One standard microplate has to be held, level and without tools, on top of an orbiting mixer insert. The plate is 127.76 x 85.48 mm, each within 0.25 mm near the corners, and 14.35 mm high, with 3.18 mm corner radii and a flange 2.41 or 6.10 mm high. A lid, if fitted, stays inside that footprint and ends at least 8 mm above the plate's foot.

This part lies on a firm flat disc, 210 mm across, which is fixed to its whole underside; the plate is centred on that disc, and the part may rise 20 mm above it. A filled plate of 80 g pushes sideways with about 11 N in normal use, and 50 N if the mixer is set too fast. Fingers must load and lift it with 30 N at most. The part meets water, detergent and 0 to 38 °C. Yearly need: 1,000.

Plates vary by half a millimetre, so the grip has to be soft. I choose closed-cell polyethylene foam of 32 kg/m³, routed from 16 mm sheet in one set-up.

The pocket is 11 mm deep, which leaves the plate 3.35 mm proud. Its upper walls clear plate and lid by 0.35 mm a side. Only the lowest 6 mm, 126.46 x 84.18 mm, squeezes the flange, by 0.65 mm a side. I estimate that the plate then slides at 16 N, and at 28 N in the tightest fit, where loading may just pass 30 N; a trial must settle this. At 50 N a low flange presses one short wall with 50 / (77 x 2.41) = 0.27 MPa, near tearing.

Lead-ins of 30° at the mouth and above the band guide the plate down. Corner reliefs 6 mm across keep its corners off the foam. Two 26 mm notches reach 3 mm below the plate, so a fingertip gets under the flange, and still leave 2 mm of foam.

The part in FreeCAD (millimetres):

```python
"""Pocket layer. Top disc: plate pocket with a gripping band and lead-ins, four corner reliefs and two finger notches."""

import math
import FreeCAD as App
import Part
from FreeCAD import Vector

PLATE_L = 127.76
PLATE_W = 85.48
DISC_D = 210
SHEET_T = 16
EDGE_R = 1  # on the disc's upper edge
RAMP_ANGLE = 30  # of all lead-ins
RAMP_SLOPE = math.tan(math.radians(RAMP_ANGLE))
PLATE_PLAY = 0.35  # a side
POCKET_L, POCKET_W = PLATE_L + 2 * PLATE_PLAY, PLATE_W + 2 * PLATE_PLAY
POCKET_DEPTH = 11  # blind, so that the seated plate stands proud
LEAD_IN = 0.5
NOTCH_D, NOTCH_Y = 26, 44
NOTCH_DEPTH = 14  # lets a fingertip under the flange
RELIEF_D, RELIEF_INSET = 6, 1.5
RELIEF_X, RELIEF_Y = POCKET_L / 2 - RELIEF_INSET, POCKET_W / 2 - RELIEF_INSET
PLATE_SQUEEZE = 0.65  # a side
BAND_L, BAND_W = PLATE_L - 2 * PLATE_SQUEEZE, PLATE_W - 2 * PLATE_SQUEEZE
BAND_H = 6
BAND_OUT = PLATE_PLAY + PLATE_SQUEEZE
BAND_RUN = BAND_OUT / RAMP_SLOPE  # height of its lead-in


def disc():
    """The blank, with its upper edge rounded."""
    blank = Part.makeCylinder(DISC_D / 2, SHEET_T)
    upper_edge = [e for e in blank.Edges if e.CenterOfMass.z > SHEET_T - 0.01]
    return blank.makeFillet(EDGE_R, upper_edge)


def rectangle(length, width, z):
    """Wire of a rectangle centred on the Z axis."""
    x, y = length / 2, width / 2
    return Part.makePolygon([
        Vector(-x, -y, z),
        Vector(x, -y, z),
        Vector(x, y, z),
        Vector(-x, y, z),
        Vector(-x, -y, z),
    ])


floor = SHEET_T - POCKET_DEPTH
above_band = floor + BAND_H + BAND_RUN

cutters = [
    Part.Face(rectangle(BAND_L, BAND_W, floor)).extrude(Vector(0, 0, POCKET_DEPTH)),
    Part.makeLoft([
        rectangle(BAND_L, BAND_W, floor + BAND_H),
        rectangle(POCKET_L, POCKET_W, above_band),
    ], True, True),
    Part.Face(rectangle(POCKET_L, POCKET_W, above_band)).extrude(Vector(0, 0, POCKET_DEPTH)),
    Part.makeLoft([
        rectangle(POCKET_L, POCKET_W, SHEET_T - LEAD_IN / RAMP_SLOPE),
        rectangle(POCKET_L + 2 * LEAD_IN, POCKET_W + 2 * LEAD_IN, SHEET_T),
    ], True, True),
]
for x in (-RELIEF_X, RELIEF_X):
    for y in (-RELIEF_Y, RELIEF_Y):
        cutters.append(Part.makeCylinder(RELIEF_D / 2, POCKET_DEPTH, Vector(x, y, floor)))
for y in (NOTCH_Y, -NOTCH_Y):
    cutters.append(Part.makeCylinder(NOTCH_D / 2, NOTCH_DEPTH, Vector(0, y, SHEET_T - NOTCH_DEPTH)))

layer = disc()
for cutter in cutters:
    layer = layer.cut(cutter)

result = layer.removeSplitter()
Part.show(result)
```
